Please design the front end of a 48 kg servo motor: it hangs the motor on the machine and carries the front bearing. Stations are measured rearward from the mounting face.

The machine takes a 130 j6 pilot, 4 mm high, M12 bolts on 215 mm and M10 screws on 165 mm, all at 45°. The housing starts at 16, with a 168 mm bore, M6 threads 20 deep at (±57.5, ±78) and (±78, ±57.5), and a 3 mm dowel standing out 3.5 mm, 90 below the axis. Mounting bolts fill the corners behind, so the housing's screws come from the front. The bearing, 40 x 80 x 18, sits from 13 to 31, clamped from behind by a plate with four M5 screws on 98 mm. A 40 x 52 x 7 shaft seal starts at 2.5.

The bearing load is 2.4 kN and the torque 97.3 Nm. Coolant must stay out. We need 3,000 a year.

Pilot, seal bore, bearing seat and housing spigot must share one axis, so one piece carries them all. At 3,000 a year a die-casting in A380 pays, with only the working faces turned.

The plate is 192 mm square and 16 mm thick. Solid, it would freeze porous, so pockets from the front and cores from the back bring it down to thin walls tied by ribs.

The eight M6 screws sit in pockets 10 mm deep. With washers, their heads end 2.4 mm below the mounting face, and 6 mm of metal stays under them. The bearing seat is bored to 79.98 mm, and the hub ends 0.15 mm short of the ring, so that the plate clamps the ring and not the hub. The spigot is 167.88 mm across and 8 mm long, with a groove for a 2 mm O-ring. The M10 threads are 11 mm deep, which is short for this alloy but is what the thickness allows.

The part in CadQuery (millimetres):

```python
"""Flange."""

from math import cos, radians, sin, tan
import cadquery as cq

STOCK = 0.6                      # on cast faces that are machined
DRAFT, POCKET_DRAFT = 2, 3
GLAND_DEPTH = 1.5
GLAND_W = 2.8
SPIGOT_PLAY, LEAD_IN = 0.12, 0.7
PITCH = {2.5: 0.45, 3: 0.5, 4: 0.7, 5: 0.8, 6: 1, 8: 1.25, 10: 1.5}
TAP_DRILL = {2.5: 2.05, 3: 2.5, 4: 3.3, 5: 4.2, 6: 5, 8: 6.8, 10: 8.5}
CLEARANCE = {2.5: 2.9, 3: 3.4, 4: 4.5, 5: 5.5, 6: 6.6}
DRILL_POINT = 140
FLANGE_W, FLANGE_T, FLANGE_CORNER_R = 192, 16, 122
PILOT_D, PILOT_H, PILOT_RIM_R = 130, 4, 61        # IEC 60072 pilot, 130 j6
MOUNT_PCD, MOUNT_D = 215, 14                      # IEC 60072 FF215 hole circle, for M12
INNER_PCD, INNER_M, INNER_DEPTH = 165, 10, 11     # IEC 60072 FT165 hole circle
MOUNT_SINK_D, INNER_SINK_D = 14.8, 11.5           # countersinks at their mouths
RECESS_R, RECESS_AT = 54.5, 5
NOSE_R, NOSE_AT, NOSE_STEP_R = 29, 1.5, 37        # the hub round the shaft seal
JAW_W, JAW_R, JAW_ANGLES = 20, 60.3, (30, 150, 270)   # seats for the lathe's jaws
JAW_PIP_D, JAW_PIP_H, DATUM_D = 5, 4, 10          # a pip in each seat, and a datum spot on the floor before it
MARK_D, MARK_R = 7, 44                            # ejector marks
POCKET_MARK = (80, 200)                           # and one in a pocket: radius, angle
WEB_POCKET_R, WEB_POCKET_DEPTH, WEB_RIB = (66.3, 85), 12, 5
RIB_PIP_D, RIB_PIP_R = 6, 74
TIE = (57.5, 78)                                  # the screws into the housing
TIE_M = 6
TIE_SEAT_AT = 10
TIE_LOBE_R = 8.8
TIE_POCKET = (65.8, 89, 90.3)                     # its side, its top, and the radius of its inner wall
HUB_PCD, HUB_M, HUB_DEPTH = 98, 5, 9.5            # tapped from both sides; the inner holes hold the retainer
HUB_R, HUB_BOSS_D, HUB_MOAT_R, HUB_MOAT_AT = 45, 10, 63, 7.8
RIM_CORE, RIM_CORE_DEPTH = (3.8, 29.5, 88.3, 92.8), 12.5     # cores in the back of the rim: from, to, inner radius, top
CORNER_CORE, WEB_CORE_R, PIN_CORE_D, PIN_CORE_DEPTH = (89, 72.5), (71.5, 93.5), 5, 13.5    # pins that core the corners and webs from behind
PILOT_CORE_R, PILOT_CORE_ANGLES = 62.5, (0, 45, 90, 135, 180, 225, 315)    # and the pilot's root behind seven ribs; a jaw seat thins the eighth
RIB_T, RIB_H = 3, 6                               # ribs inside, from hub to spigot: thickness, and height above the back
SPIGOT_L, SPIGOT_WALL, GLAND_FROM = 8, 5, 2.2
DOWEL_D = 3
DOWEL_R = 90
DOWEL_OUT = 3.5
DOWEL_HOLE_D = 3.4
DOWEL_EDGE = 1.5 * DOWEL_D                        # the flange's two cores beside it stand back so far
DOWEL_CORE_D, DOWEL_CORE_DEPTH = 2.9, 8.5         # and its hole is cored, so that the web between them freezes sound
FRONT_BORE = 168
FRONT_BEARING, FRONT_BEARING_AT = (40, 80, 18), 13         # 6208-2RS, located
BEARING_END_AT = FRONT_BEARING_AT + FRONT_BEARING[2]
HUB_END_AT = BEARING_END_AT - 0.15                         # the outer ring stands proud, so that the retainer clamps it
SEAT_GRIP = 0.02
SEAL = (40, 52, 7)
SEAL_AT = 2.5
SEAL_BACK_D = 48
SEAL_BORE_LEAD = (0.3, 0.8)                                # lead-in of the seal's bore, at 20 degrees
RETAINER_BORE = 70


def polar(r, angle):
    return r * cos(radians(angle)), r * sin(radians(angle))


def ring_of(r, count, start=0):
    return [polar(r, start + 360 * k / count) for k in range(count)]


def corners(x, y):
    return [(x, y), (-x, y), (-x, -y), (x, -y)]


def lean(depth, draft=DRAFT):
    return depth * tan(radians(draft))


FRONT_TIES = corners(*TIE) + corners(*TIE[::-1])
MOUNT_HOLES, INNER_HOLES, HUB_HOLES = ring_of(MOUNT_PCD / 2, 4, 45), ring_of(INNER_PCD / 2, 4, 45), ring_of(HUB_PCD / 2, 4)
DOWEL_PLACE = (0, -DOWEL_R)


def near(u, v):
    return cq.selectors.NearestToPointSelector((u, v, 0))


def outline(points):
    """A sketch through points (u, v), or (u, v, radius) at a rounded corner."""
    sketch = cq.Sketch().polygon([p[:2] for p in [*points, points[0]]])
    for u, v, *radius in points:
        if radius:
            sketch = sketch.reset().vertices(near(u, v)).fillet(radius[0])
    return sketch.reset()


def turned(points):
    """The solid of revolution about Z of a half section (r, z)."""
    return cq.Workplane("XZ").placeSketch(outline(points)).revolve(360, (0, 0, 0), (0, 1, 0))


def cone(r_bottom, r_top, height):
    """A cone from z = 0 upward."""
    return cq.Workplane(obj=cq.Solid.makeCone(r_bottom, r_top, height))


def placed(tool, places, z=0):
    """Copies of a tool at places (x, y), at height z."""
    return tool.newObject([tool.val().moved(cq.Location((x, y, z))) for x, y in places])


def swung(tool, angles):
    """Copies of a tool, turned about Z."""
    return tool.newObject([tool.val().moved(cq.Location((0, 0, 0), (0, 0, 1), angle)) for angle in angles])


def point_of(d):
    return d / 2 / tan(radians(DRILL_POINT / 2))


def drill_depth(m, depth):
    return round(depth + 2 * PITCH[m], 1)


def drilled(d, depth):
    """A blind hole, from z = 0 downward."""
    return turned([(0, 0), (d / 2, 0), (d / 2, -depth), (0, -depth - point_of(d))])


def tapped(m, depth):
    """A blind tapped hole, from z = 0 downward."""
    core, deep = TAP_DRILL[m], drill_depth(m, depth)
    return turned([(0, 0), (m / 2, 0), (m / 2, -depth), (core / 2, -depth), (core / 2, -deep), (0, -deep - point_of(core))])


def cored(m, depth):
    """What a core pin leaves for a tapped hole, from z = 0 downward."""
    r = TAP_DRILL[m] / 2 - 0.15
    return turned([(0, 0), (r, 0), (r - lean(depth), -depth, 0.5), (0, -depth)])


def pocket(face, start, depth, floor_r=1):
    """What a drafted pocket takes away, from a face at z = start upward, with a rounded floor."""
    return (
        cq.Workplane(origin=(0, 0, start))
        .placeSketch(face)
        .extrude(depth, taper=POCKET_DRAFT)
        .faces(">Z").edges().fillet(floor_r)
    )


def spigot(d, root, way):
    """Half section of a spigot for a bore d, from its tip to its root, with lead-in and O-ring groove."""
    r, floor = (d - SPIGOT_PLAY) / 2, d / 2 - GLAND_DEPTH
    steps = [(r - LEAD_IN, SPIGOT_L), (r, SPIGOT_L - LEAD_IN), (r, GLAND_FROM + GLAND_W), (floor, GLAND_FROM + GLAND_W), (floor, GLAND_FROM), (r, GLAND_FROM), (r, 0)]
    return [(radius, root + way * z) for radius, z in steps]


def web_pocket_face():
    """One of the eight pockets between pilot and rim."""
    inner, outer = WEB_POCKET_R
    return (
        cq.Sketch()
        .circle(outer)
        .circle(inner, mode="s")
        .polygon([(WEB_RIB / 2, 45), (45, 45), (53, outer + 1), (WEB_RIB / 2, outer + 1), (WEB_RIB / 2, 45)], mode="i")
        .vertices().fillet(2.5)
        .reset()
    )


def tie_pocket_face():
    """One of the eight pockets that sink the housing screws."""
    side, top, wall_r = TIE_POCKET
    return (
        cq.Sketch()
        .polygon([(0, TIE[1] - 5), (TIE[0], TIE[1] - 5), (side, TIE[1] - 1), (side, top), (0, top), (0, TIE[1] - 5)])
        .circle(wall_r, mode="s")
        .push([(side - TIE_LOBE_R, TIE[1] - 1)])
        .circle(TIE_LOBE_R)
        .reset()
        .clean()
        .vertices("<X").fillet(2.6).reset()
        .vertices(near(side, top)).fillet(2.5).reset()
        .vertices(near(side - 2 * TIE_LOBE_R, TIE[1] - 1)).fillet(3).reset()
    )


def rim_core_face(x0):
    """One of the eight cores that keep the rim's wall thin, in the back's plane, from x0 outward."""
    _, x1, inner, top = RIM_CORE
    return (
        cq.Sketch()
        .polygon([(x0, 70), (x1, 70), (x1, top), (x0, top), (x0, 70)])
        .circle(inner, mode="s")
        .vertices().fillet(1.6)
        .reset()
    )


FLANGE_WAIST_AT = SEAL_AT + SEAL[2] + 0.5        # the two cores of the bore meet here


def flange_casting():
    back, hub_end, seat_r = FLANGE_T + STOCK, HUB_END_AT + STOCK, FRONT_BEARING[1] / 2 - STOCK
    spigot_r, spigot_end, pilot_r = FRONT_BORE / 2 + STOCK, FLANGE_T + SPIGOT_L + STOCK, PILOT_D / 2 + STOCK
    rim = (
        cq.Sketch()
        .rect(FLANGE_W, FLANGE_W)
        .circle(FLANGE_CORNER_R, mode="i")
        .vertices().fillet(4)
        .reset()
    )
    flange = (
        cq.Workplane(cq.Plane(origin=(0, 0, back), xDir=(1, 0, 0), normal=(0, 0, -1)))
        .placeSketch(rim)
        .extrude(back + STOCK, taper=DRAFT)
    )

    # Pilot ring and its stepped recess
    flange = flange.union(turned([(0, -PILOT_H - STOCK), (pilot_r, -PILOT_H - STOCK), (pilot_r + lean(PILOT_H), -STOCK), (0, -STOCK)]))
    flange = flange.cut(turned([
        (0, -PILOT_H - STOCK), (PILOT_RIM_R, -PILOT_H - STOCK), (PILOT_RIM_R - 0.2, -PILOT_H + 1), (RECESS_R, RECESS_AT, 1.5), (NOSE_STEP_R + 1, RECESS_AT),
        (NOSE_STEP_R, RECESS_AT - 0.7), (NOSE_R + 2.5, RECESS_AT - 0.7, 2), (NOSE_R, NOSE_AT, 1.5), (0, NOSE_AT)]))
    jaw = (
        cq.Sketch()
        .circle(JAW_R + 0.3)
        .push([(JAW_R, 0)])
        .rect(20, JAW_W, mode="i")
        .reset()
        .clean()
        .vertices().fillet(1.5)
        .reset()
    )
    seat = cq.Workplane(origin=(0, 0, -PILOT_H)).placeSketch(jaw).extrude(PILOT_H + RECESS_AT, taper=POCKET_DRAFT)
    flange = flange.cut(swung(seat, JAW_ANGLES))
    jaw_pip = cone(JAW_PIP_D / 2, JAW_PIP_D / 2 + lean(JAW_PIP_H, POCKET_DRAFT), JAW_PIP_H)
    flange = flange.union(placed(jaw_pip, [polar(JAW_R, angle) for angle in JAW_ANGLES], RECESS_AT - JAW_PIP_H))
    datum = cone(DATUM_D / 2 + 0.2, DATUM_D / 2 - 0.2, 0.6)
    flange = flange.cut(placed(datum, [polar(HUB_PCD / 2, angle) for angle in JAW_ANGLES], RECESS_AT - 0.3))
    mark = cone(MARK_D / 2 + 0.2, MARK_D / 2 - 0.2, 0.6)
    flange = flange.cut(placed(mark, ring_of(MARK_R, 4, 45), RECESS_AT - 0.3))

    # Inside: spigot, bearing hub, bosses and ribs
    flange = flange.cut(turned([(HUB_R, back), (HUB_MOAT_R + 0.5, back), (HUB_MOAT_R, HUB_MOAT_AT, 2), (HUB_R, HUB_MOAT_AT)]))
    flange = flange.union(turned([(spigot_r - SPIGOT_WALL - 1, back), (spigot_r + lean(SPIGOT_L), back), (spigot_r, spigot_end), (spigot_r - SPIGOT_WALL - 0.5, spigot_end)]))
    flange = flange.union(turned([(0, HUB_MOAT_AT), (HUB_R + lean(hub_end - HUB_MOAT_AT), HUB_MOAT_AT), (HUB_R, hub_end), (0, hub_end)]))
    boss = cone(HUB_BOSS_D / 2 + lean(hub_end - HUB_MOAT_AT), HUB_BOSS_D / 2, hub_end - HUB_MOAT_AT)
    flange = flange.union(placed(boss, HUB_HOLES, HUB_MOAT_AT))
    ribs = (
        cq.Workplane(origin=(0, 0, HUB_MOAT_AT))
        .polarArray((HUB_R + spigot_r - SPIGOT_WALL) / 2, 22.5, 360, 8)
        .rect(spigot_r - SPIGOT_WALL - HUB_R + 4, RIB_T + 0.8)
        .extrude(FLANGE_T + RIB_H - HUB_MOAT_AT, taper=DRAFT)
    )
    flange = flange.union(ribs)
    for start, sides in ((RIM_CORE[0], (0, 90, 270)), (DOWEL_EDGE, (180,))):
        core = pocket(rim_core_face(start), 0, RIM_CORE_DEPTH, 0.8).mirror("XY", (0, 0, back / 2))
        flange = flange.cut(swung(core, sides)).cut(swung(core.mirror("YZ"), sides))
    pins = corners(*CORNER_CORE) + corners(*CORNER_CORE[::-1]) + [p for r in WEB_CORE_R for p in ring_of(r, 4, 45)]
    pins += [polar(PILOT_CORE_R, angle) for angle in PILOT_CORE_ANGLES]
    pin = turned([(0, 0), (PIN_CORE_D / 2, 0), (PIN_CORE_D / 2 - lean(PIN_CORE_DEPTH, POCKET_DRAFT), -PIN_CORE_DEPTH, 1), (0, -PIN_CORE_DEPTH)])
    flange = flange.cut(placed(pin, pins, back))
    dowel_core = turned([(0, 0), (DOWEL_CORE_D / 2, 0), (DOWEL_CORE_D / 2 - lean(DOWEL_CORE_DEPTH), -DOWEL_CORE_DEPTH, 0.5), (0, -DOWEL_CORE_DEPTH)])
    flange = flange.cut(placed(dowel_core, [DOWEL_PLACE], back))

    # Pockets in the mounting face
    web = pocket(web_pocket_face(), -STOCK, WEB_POCKET_DEPTH + STOCK)
    tie = pocket(tie_pocket_face(), -STOCK, TIE_SEAT_AT + STOCK)
    for room in (web, web.mirror("YZ"), tie, tie.mirror("YZ")):
        flange = flange.cut(swung(room, (0, 90, 180, 270)))
    pocket_mark = cone(MARK_D / 2 - 0.3, MARK_D / 2 - 0.7, 0.6)
    flange = flange.cut(placed(pocket_mark, [polar(*POCKET_MARK)], WEB_POCKET_DEPTH - 0.3))
    pip_r, pip_h = RIB_PIP_D / 2 + 0.5, WEB_POCKET_DEPTH + 1 + STOCK      # ejector pips on the ribs
    rib_pip = cone(pip_r - lean(pip_h, POCKET_DRAFT), pip_r, pip_h)
    flange = flange.union(placed(rib_pip, [(-WEB_RIB / 2, RIB_PIP_R), (-WEB_RIB / 2, -RIB_PIP_R), (RIB_PIP_R, WEB_RIB / 2), (-RIB_PIP_R, WEB_RIB / 2)], -STOCK))

    # Cored bore and holes
    waist, seal_r = SEAL_BACK_D / 2 - STOCK, SEAL[1] / 2 - STOCK
    flange = flange.cut(turned([
        (0, NOSE_AT), (seal_r, NOSE_AT), (seal_r - 0.4, FLANGE_WAIST_AT - 1.2), (waist - 0.2, FLANGE_WAIST_AT - 1.2), (waist - 0.3, FLANGE_WAIST_AT),
        (waist - 0.2, FLANGE_WAIST_AT + 1.5), (RETAINER_BORE / 2 - 0.5, FLANGE_WAIST_AT + 1.5), (RETAINER_BORE / 2, FRONT_BEARING_AT + STOCK),
        (seat_r - 0.3, FRONT_BEARING_AT + STOCK), (seat_r + 0.3, hub_end), (0, hub_end)]))
    flange = flange.cut(placed(cone(MOUNT_D / 2 - 0.3, MOUNT_D / 2 - 1, back + STOCK), MOUNT_HOLES, -STOCK))
    flange = flange.cut(placed(cone(TAP_DRILL[INNER_M] / 2 - 0.3, TAP_DRILL[INNER_M] / 2 - 0.9, INNER_DEPTH + 2), INNER_HOLES, -STOCK))
    hub_core = cored(HUB_M, HUB_DEPTH)
    return flange.cut(placed(hub_core.mirror("XY"), HUB_HOLES, RECESS_AT)).cut(placed(hub_core, HUB_HOLES, hub_end))


FLANGE_FACE = [(PILOT_RIM_R - 2, -PILOT_H), (PILOT_D / 2 - LEAD_IN, -PILOT_H), (PILOT_D / 2, -PILOT_H + LEAD_IN), (PILOT_D / 2, 0), (FLANGE_CORNER_R + 1, 0)]
FLANGE_BACK = [(FRONT_BORE / 2 - SPIGOT_WALL - 2, FLANGE_T + SPIGOT_L), *spigot(FRONT_BORE, FLANGE_T, 1), (FLANGE_CORNER_R + 1, FLANGE_T)]
SEAL_BORE = [(SEAL[1] / 2 + SEAL_BORE_LEAD[0], NOSE_AT), (SEAL[1] / 2, NOSE_AT + SEAL_BORE_LEAD[1]), (SEAL[1] / 2, SEAL_AT + SEAL[2]), (SEAL_BACK_D / 2, SEAL_AT + SEAL[2]), (SEAL_BACK_D / 2, FRONT_BEARING_AT - 1)]
FRONT_SEAT_R = (FRONT_BEARING[1] - SEAT_GRIP) / 2
FRONT_SEAT = [(FRONT_SEAT_R + LEAD_IN, HUB_END_AT), (FRONT_SEAT_R, HUB_END_AT - LEAD_IN), (FRONT_SEAT_R, FRONT_BEARING_AT), (RETAINER_BORE / 2 - 1, FRONT_BEARING_AT)]

hub_thread = tapped(HUB_M, HUB_DEPTH)

flange = (
    flange_casting()
    .cut(turned([*FLANGE_FACE, (FLANGE_FACE[-1][0], -10), (FLANGE_FACE[0][0], -10)]))
    .cut(turned([*FLANGE_BACK, (FLANGE_BACK[-1][0], 40), (FLANGE_BACK[0][0], 40)]))
    .cut(turned([(0, NOSE_AT), *SEAL_BORE, (0, SEAL_BORE[-1][1])]))
    .cut(turned([(0, 40), (HUB_MOAT_R, 40), (HUB_MOAT_R, HUB_END_AT), *FRONT_SEAT, (0, FRONT_BEARING_AT)]))
    .copyWorkplane(cq.Workplane(origin=(0, 0, FLANGE_T)))
    .pushPoints(MOUNT_HOLES).hole(MOUNT_D)
    .pushPoints(FRONT_TIES).hole(CLEARANCE[TIE_M], FLANGE_T - TIE_SEAT_AT + 1)
    .cut(placed(tapped(INNER_M, INNER_DEPTH).mirror("XY"), INNER_HOLES))
    .cut(placed(cone(MOUNT_SINK_D / 2, 0, MOUNT_SINK_D / 2), MOUNT_HOLES))
    .cut(placed(cone(INNER_SINK_D / 2, 0, INNER_SINK_D / 2), INNER_HOLES))
    .cut(placed(hub_thread.mirror("XY"), HUB_HOLES, RECESS_AT))
    .cut(placed(hub_thread, HUB_HOLES, HUB_END_AT))
    .cut(placed(drilled(DOWEL_HOLE_D, DOWEL_OUT + 0.5), [DOWEL_PLACE], FLANGE_T))
)

result = flange
```
